Cables rise through the hollow base joint of a robot. A fixed sleeve must keep them away from grease and gears, and also carry a gear's two bearings. Heights are from the underside of the reducer's carrier, upward positive.

- Carrier: 104 mm bore up to +106; four M6 threads on a 140 mm circle in its underside. Below it is a round space 160 mm wide and 25 mm deep.
- Two ball bearings, 100 × 125 × 13, at +107 to +120 and +173 to +186. They must not climb.
- Rotary seal for a 100 mm shaft at +195 to +207, in a floor that turns ±160° and whose top is at +222.
- Cables: two bundles, 66 mm wide together. Each mouth also takes a guard about 5 mm thick.
- Gear force 2.7 kN sideways at +172.
- Grease must not pass between sleeve and carrier.
- 300 a year.

The bearings fix the outside at 100 mm and the cables fix the inside. Bundles and guards need 66 + 10 = 76 mm, and an 86 mm bore leaves 5 mm of freedom on each side. The wall is then 7 mm, or 5.5 mm under the snap-ring groove.

I turn it from hollow C45 bar. The lower part fills the carrier's 104 mm bore, and the step to 100 mm carries the lower bearing. The step alone would be no sure seat: the bearing's own corner, 1 to 1.9 mm, can reach out to 103.8 mm, and bearing catalogues ask for a shoulder of 104.6 mm, which would not pass the carrier's bore. So the step lies at +106.5, and a flat steel ring, 100 × 106 mm and 0.5 mm thick, goes on it under the bearing, which sits at +107. The ring is a loose piece, which I ask the lead engineer to add to the joint's parts list. The sleeve's edges are broken by 0.2 mm only, so that the step is flat out to 103.6 mm and backs the ring almost to where the bearing presses; a 1 mm chamfer would end the flat at 102 mm and let the thin ring tip. A snap ring above the upper bearing stops the stack from climbing. An O-ring groove at +80 seals the sleeve in the carrier.

Bending where the sleeve leaves the carrier is 2700 × 66 / 44,500 = 4 MPa, so strength is no issue. The 100 mm length is ground for the bearings and the seal lip. The seal comes down over the top end with the floor. A 1 mm chamfer there would narrow that end only to 98 mm, about the size of the free lip, which it could fold or cut. So this end has a smooth 20° taper down to 94.5 mm, 7.6 mm long; it starts at +217, clear of the seal, and leaves 4.25 mm of wall at the tip. A flange of 156 mm, 8 mm thick, takes the four screws from below. The top ends at +225, 3 mm above the floor.

The model, in build123d:

```python
"""Cable sleeve. The carrier's underside, from which the brief counts its heights, is at z = 110."""

import math
from collections import namedtuple
from build123d import *

PITCH = {4: 0.7, 5: 0.8, 6: 1, 8: 1.25, 10: 1.5, 12: 1.75, 14: 1.5, 16: 2, 20: 2.5}  # M14 is a fine thread, the others are coarse
CLEARANCE = {4: 4.5, 5: 5.5, 6: 6.6, 8: 9, 10: 11, 12: 13.5, 16: 17.5, 20: 22}
DRILL_POINT, JIG_POINT = 140, 118
LEAD_IN = 1
PLAY = 0.04
SLIDE = 0.02
RING_GROOVE = 4.15
J1_FACE_Z = 110
J1_PINION_Z = 217
GEAR_Z = 268
GEAR_W = 28
SLEEVE_D, SLEEVE_BORE, SLEEVE_STEP_D, SLEEVE_FLANGE_D, SLEEVE_FLANGE, SLEEVE_TOP = 100, 86, 104, 156, 8, 335
SLEEVE_RING_Z = 190
SEAT_RING = 0.5  # the loose steel ring between the step and the lower bearing
SLEEVE_TIP_D, SLEEVE_TIP = 94.5, 7.6  # a taper of 20 degrees, which opens the seal's lip


def below(z, x=0, y=0):
    return Plane((x, y, z), (1, 0, 0), (0, 0, -1))


def polar(r, angle):
    return r * math.cos(math.radians(angle)), r * math.sin(math.radians(angle))


def ring(pcd, count, start=None):
    start = 180 / count if start is None else start
    return [polar(pcd / 2, start + k * 360 / count) for k in range(count)]


SLEEVE_RING = ring(140, 4)
Cut = namedtuple("Cut", "kind plane at d depth")


def cutter(cut):
    """The room that one hole or seat takes, with its mouth on z = 0."""
    r, depth = cut.d / 2, cut.depth
    if cut.kind in ("tap", "ream"):
        core, more = ((cut.d - PITCH[cut.d]) / 2, 2 * PITCH[cut.d]) if cut.kind == "tap" else (r - 0.1, 1)
        wall = [(r, 0), (r, -depth), (core, -depth), (core, -depth - more), (0, -depth - more - core / math.tan(math.radians(DRILL_POINT / 2)))]
    elif cut.kind in ("duct", "gauge", "step"):
        wall = [(r, 0), (r, -depth), (0, -depth - r / math.tan(math.radians((DRILL_POINT if cut.kind == "duct" else JIG_POINT) / 2)))]
    elif cut.kind in ("seat", "bore"):
        wall = [(r + LEAD_IN, 0), (r, -LEAD_IN), (r, -depth), (0, -depth)]
    else:
        wall = [(r, 0), (r, -depth), (0, -depth)]
    return turned([(0, 0), *wall])


def rooms(cuts):
    return [cut.plane.location * Pos(*at) * tool for cut in cuts.values() for tool in [cutter(cut)] for at in cut.at]


def outline(points, radius=0):
    """A polygon that faces +z, whichever way its points run. A third number rounds that corner."""
    area = sum(a[0] * b[1] - a[1] * b[0] for a, b in zip(points, [*points[1:], points[0]]))
    with BuildSketch() as sketch:
        with BuildLine():
            Polyline(*(p[:2] for p in (points if area > 0 else points[::-1])), close=True)
        make_face()
        if radius:
            fillet(sketch.vertices(), radius)
        for x, y, r in (p for p in points if len(p) == 3):
            fillet(sketch.vertices().sort_by_distance((x, y, 0))[0], r)
    return sketch.sketch


def turned(profile):
    """A profile of (radius, z), revolved about z."""
    with BuildPart() as part:
        revolve(Plane.XZ * outline(profile), Axis.Z)
    return part.part


def stepped(*steps, bore=(), edge=0.5):
    """A turned piece from (diameter, from, to) along z, less its bores, with the outside edges broken."""
    with BuildPart() as part:
        with BuildSketch(Plane.XZ) as section:
            for mode, rows in ((Mode.ADD, steps), (Mode.SUBTRACT, bore)):
                for d, z0, z1 in rows:
                    with Locations((0, z0)):
                        Rectangle(d / 2, z1 - z0, align=Align.MIN, mode=mode)
            face = section.face()
            around = lambda v: sum(face.is_inside((v.X + i * 0.01, v.Y + j * 0.01, 0)) for i in (-1, 1) for j in (-1, 1))
            if edge:
                chamfer([v for v in section.vertices() if v.X > 0.1 and around(v) == 1], edge)
        revolve(axis=Axis.Z)
    return part.part


def o_ring_of(spigot):
    """The bore of the ring in a spigot's groove."""
    return spigot - 5


def lathed(sizes):
    return stepped(*sizes["steps"], bore=sizes.get("bore", ()), edge=sizes.get("edge", 0.5))


SLEEVE_FOOT = J1_FACE_Z - SLEEVE_FLANGE
SLEEVE_TURNED = dict(steps=[(SLEEVE_FLANGE_D, SLEEVE_FOOT, J1_FACE_Z), (SLEEVE_STEP_D - PLAY, J1_FACE_Z, J1_PINION_Z - SEAT_RING), (SLEEVE_D - SLIDE, J1_PINION_Z - SEAT_RING, SLEEVE_TOP)], bore=[(SLEEVE_BORE, SLEEVE_FOOT, SLEEVE_TOP)], edge=0.2)  # the step needs its full width under the ring
SLEEVE_CLIP_GROOVE = (97, GEAR_Z + GEAR_W, GEAR_Z + GEAR_W + 2.65)  # snap ring SW 100
SLEEVE_GROOVE = (o_ring_of(SLEEVE_STEP_D), SLEEVE_RING_Z, SLEEVE_RING_Z + RING_GROOVE)
SLEEVE_CUTS = {"screw": Cut("drill", below(SLEEVE_FOOT), SLEEVE_RING, CLEARANCE[6], SLEEVE_FLANGE)}


def grooved(blank, d, z0, z1, outside=0):
    with BuildPart() as part:
        add(blank)
        add(stepped((outside or d, z0, z1), bore=[(d, z0, z1)] if outside else (), edge=0), mode=Mode.SUBTRACT)
    return part.part


blank = grooved(grooved(lathed(SLEEVE_TURNED), *SLEEVE_GROOVE, outside=SLEEVE_FLANGE_D), *SLEEVE_CLIP_GROOVE, outside=SLEEVE_FLANGE_D)
cuts = SLEEVE_CUTS

with BuildPart() as part:
    add(blank)
    add(rooms(cuts), mode=Mode.SUBTRACT)
    add(turned([(SLEEVE_TIP_D / 2, SLEEVE_TOP), (SLEEVE_D / 2, SLEEVE_TOP), (SLEEVE_D / 2, SLEEVE_TOP - SLEEVE_TIP)]), mode=Mode.SUBTRACT)

result = part.part
```
